Supply wires and motor leads are joined in this box, on the side of a 168 mm motor frame. Datum: the frame's skin at shaft height.

- Two M5 studs, 12 mm long with 6.5 mm flanges, stand 22 mm either side along the shaft. Their nuts are 5 mm high.
- A 3 mm sponge gasket on the frame is to be squeezed to 2 mm.
- A 16 mm lead grommet lies 10 mm toward the fan and 10° up; an M5 earth stud 14° down.
- Contents: nine 2.2 mm leads, each with about 150 mm folded up, and six connectors, 11 × 21.5 mm.
- Half-inch conduit (22 mm hole) enters from below, past the motor's foot, whose edge is 80.5 mm from the shaft.
- Lid: flat, 74 × 102 mm, four M4 screws at 58 × 86 mm, on 1.5 mm sponge to be squeezed to 1 mm.
- The fan cover starts 51 mm toward the fan.
- Damp, dusty rooms; 2,000 a year.

What goes inside sets the depth. Two rows of 11 mm connectors lie above the folded leads, and the upper row ends level with the mouth, 49.5 mm from the frame.

At 2,000 a year a die pays. Cast in A380, the curved floor, feet, bosses and posts come in one shot, with walls of about 3 mm and 1° of draft outside, 1.5° inside.

Metal stops set both gaskets. Six feet hold the floor 2 mm off the frame, and four collars hold the lid 1 mm off the rim. The mouth flares by 1.5 mm a side, which widens the rim from 2.8 to 4.3 mm for the lid's gasket.

The nuts sit on bosses 6 mm above the frame, so 12 − 6 − 5 = 1 mm of stud shows. The corner posts are cored from behind up to their M4 threads, which avoids thick metal that would freeze late and turn porous.

The conduit hole is 26 mm out from the frame. Its near edge is 84 + 26 − 11 = 99 mm from the shaft, well past the foot. The shoulder of a half-inch fitting, about 28 mm across, reaches 26 + 14 = 40 mm, and the blend of the flare begins at 40.8 mm, so the shoulder seats flat and can seal. With the hole 30 mm out it would reach 44 mm, where the wall stands 0.4 mm proud.

CAD program (build123d, mm):

```python
"""Conduit box.

The origin is on the frame's skin at shaft height, midway between the two box studs; z points out from the frame, y up and x away from the fan.
"""

import math
from build123d import *

DRAFT = 1
POINT, CARBIDE = 118, 140  # points of a twist drill and of a carbide one
MOTOR_R = 84
BOX_SIZE = (71, 99)
BOX_H = 49.5
BOX_CORNER = 5
BOX_WALL = 2.8
FLARE, FLARE_LIP, FLARE_ANGLE, FLARE_BLEND = 1.5, 2, 18, 12  # the mouth widens to the lid
LID_SIZE, LID_CORNER = [side + 2 * FLARE for side in BOX_SIZE], BOX_CORNER + FLARE
BOX_GAP = 2
LID_GAP = 1
LID_SCREWS = (58, 86)
LID_Z = BOX_H + LID_GAP
STUD_X, BOX_SEAT_Z, BOX_SEAT_R, EARTH_ARC = 22, 6, 7, 14
GROMMET_X, GROMMET_ARC = -10, -10  # from the box's middle; it lies behind the end turns, in line with the leads
BOX_WINDOWS = [(GROMMET_X, GROMMET_ARC, 18), (0, EARTH_ARC, 23)]  # in floor and gasket, round the grommet and the earth stud: place, arc, diameter
BOX_FEET = [(0, 11, 13), (-21, 5, 9), (21, 5, 9)]  # in line with each stud: arc, diameter, hole in the gasket
LID_TAP, POST_R, POST_CORE_D, COLLAR_D, ENTRY_Z = (4, 10, 3.3, 13), 3.5, 4.5, 6.5, 26  # the conduit fitting's shoulder stays off the flare's blend
STUD_L = 12
STUD_CLEAR = 7
ENTRY_D = 22
UP = (Align.CENTER, Align.CENTER, Align.MIN)
DOWN = (Align.CENTER, Align.CENTER, Align.MAX)


def polar(r, angle):
    return r * math.cos(math.radians(angle)), r * math.sin(math.radians(angle))


def tan(angle):
    return math.tan(math.radians(angle))


def outline(corners, plane=Plane.XY):
    """A sketch through corners (u, v) or (u, v, radius)."""
    with BuildSketch(plane) as sketch:
        Polygon(*[corner[:2] for corner in corners], align=None)
        for u, v, *radius in corners:
            if radius:
                fillet(sketch.vertices().sort_by_distance((u, v, 0))[0], radius[0])
    return sketch.sketch


def tapped(d, deep, drill, drill_deep, point=POINT):
    """The room of a blind tapped hole, down from z = 0, with the drill's point."""
    with BuildPart() as hole:
        revolve(outline([(0, 0), (d / 2, 0), (d / 2, -deep), (drill / 2, -deep), (drill / 2, -drill_deep), (0, -drill_deep - drill / 2 / tan(point / 2))], Plane.XZ))
    return hole.part


def boss(r, high, edge, draft):
    """A drafted boss with a rounded top edge."""
    with BuildPart() as post:
        Cone(r, r - high * tan(draft), high, align=UP)
        fillet(post.edges().sort_by(Axis.Z)[-1], edge)
    return post.part


def frame_skin(r):
    """A cylinder about the motor's axis, seen from the box."""
    return Solid.make_cylinder(r, 2 * BOX_SIZE[0], Plane((-BOX_SIZE[0], 0, -MOTOR_R), x_dir=(0, 0, -1), z_dir=(1, 0, 0)))


ENTRY = Location((0, (BOX_H - ENTRY_Z) * tan(DRAFT) - BOX_SIZE[1] / 2, ENTRY_Z), (90 + DRAFT, 0, 0))  # half-inch conduit entry, underneath
LID_HOLES = [Location((0, 0, LID_Z)) * place for place in GridLocations(*LID_SCREWS, 2, 2)]
BOX_STUDS = [Location((side * STUD_X, 0, 0)) for side in (-1, 1)]


def box_feet():
    """They stand on the frame through the gasket"""
    with BuildPart() as feet:
        for arc, d, _ in BOX_FEET:
            y, z = polar(MOTOR_R + BOX_GAP, 90 - arc)
            with Locations((0, y, z - MOTOR_R)), Locations(BOX_STUDS):
                Cone(d / 2 - 2 * BOX_GAP * tan(3), d / 2 + 2 * BOX_GAP * tan(3), 4 * BOX_GAP)
        add(frame_skin(MOTOR_R), mode=Mode.SUBTRACT)
    return feet.part


def box_outside():
    with BuildPart() as box:
        with BuildSketch(Plane.XY.offset(BOX_H)):
            RectangleRounded(*BOX_SIZE, BOX_CORNER)
        extrude(amount=-BOX_H - MOTOR_R / 4, taper=DRAFT)
        with BuildSketch(Plane.XY.offset(BOX_H)):
            RectangleRounded(*LID_SIZE, LID_CORNER)
        lip = extrude(amount=-FLARE_LIP, taper=DRAFT, mode=Mode.PRIVATE)
        extrude(lip.faces().sort_by(Axis.Z)[0], amount=2 * FLARE / tan(FLARE_ANGLE), taper=FLARE_ANGLE)
        fillet(box.edges(Select.NEW).group_by(Axis.Z)[0], FLARE_BLEND)
        add(lip)
        add(frame_skin(MOTOR_R + BOX_GAP), mode=Mode.SUBTRACT)
        add(box_feet())
        fillet(box.edges(Select.NEW), 0.6)
        with Locations((0, 0, -LID_GAP)), Locations(LID_HOLES):
            Cone(COLLAR_D / 2 + LID_GAP * tan(5), COLLAR_D / 2, LID_GAP, align=UP)
        with Locations((0, 0, -LID_TAP[1])), Locations(LID_HOLES):  # the corner posts are cored from behind up to their threads
            Cone(POST_CORE_D / 2 + MOTOR_R * tan(1.5 * DRAFT), POST_CORE_D / 2, MOTOR_R, align=DOWN, mode=Mode.SUBTRACT)
    return box.part


def box_room():
    """The box's hollow with its cored holes, less corner posts and bosses"""
    with BuildPart() as room:
        with BuildSketch(Plane.XY.offset(BOX_H)) as mouth:
            Rectangle(BOX_SIZE[0] - 2 * BOX_WALL, BOX_SIZE[1] - 2 * BOX_WALL)
            with GridLocations(LID_SCREWS[0] + 2 * POST_R, LID_SCREWS[1] + 2 * POST_R, 2, 2):
                RectangleRounded(4 * POST_R, 4 * POST_R, POST_R, mode=Mode.SUBTRACT)
            fillet([corner for axis in (Axis.X, Axis.Y) for end in (0, -1) for corner in mouth.vertices().group_by(axis)[end]], 3.5)
        extrude(amount=-BOX_H - MOTOR_R / 6, taper=1.5 * DRAFT)
        add(frame_skin(MOTOR_R + BOX_GAP + BOX_WALL), mode=Mode.SUBTRACT)
        fillet(room.edges(Select.NEW), 1)
        with Locations(BOX_STUDS):
            add(boss(BOX_SEAT_R, BOX_SEAT_Z, 0.3, 3), mode=Mode.SUBTRACT)
        fillet(room.edges(Select.NEW), 0.8)
        for x, arc, d in BOX_WINDOWS:
            with Locations((x, -polar(MOTOR_R + BOX_GAP, arc)[1], -MOTOR_R / 8)):
                Cone(d / 2, d / 2 + MOTOR_R / 4 * tan(3), MOTOR_R / 4, align=UP)
        with Locations((0, 0, -1)), Locations(BOX_STUDS):
            Cone(STUD_CLEAR / 2, STUD_CLEAR / 2 + STUD_L * tan(3), STUD_L, align=UP)
        add(frame_skin(MOTOR_R + BOX_GAP) - box_feet(), mode=Mode.SUBTRACT)
    return room.part


with BuildPart() as box:
    add(box_outside())
    add(box_room(), mode=Mode.SUBTRACT)
    with Locations(LID_HOLES):
        add(tapped(*LID_TAP, CARBIDE), mode=Mode.SUBTRACT)
    with Locations(ENTRY):
        Cylinder(ENTRY_D / 2, 4 * BOX_WALL, mode=Mode.SUBTRACT)

result = box.part
```
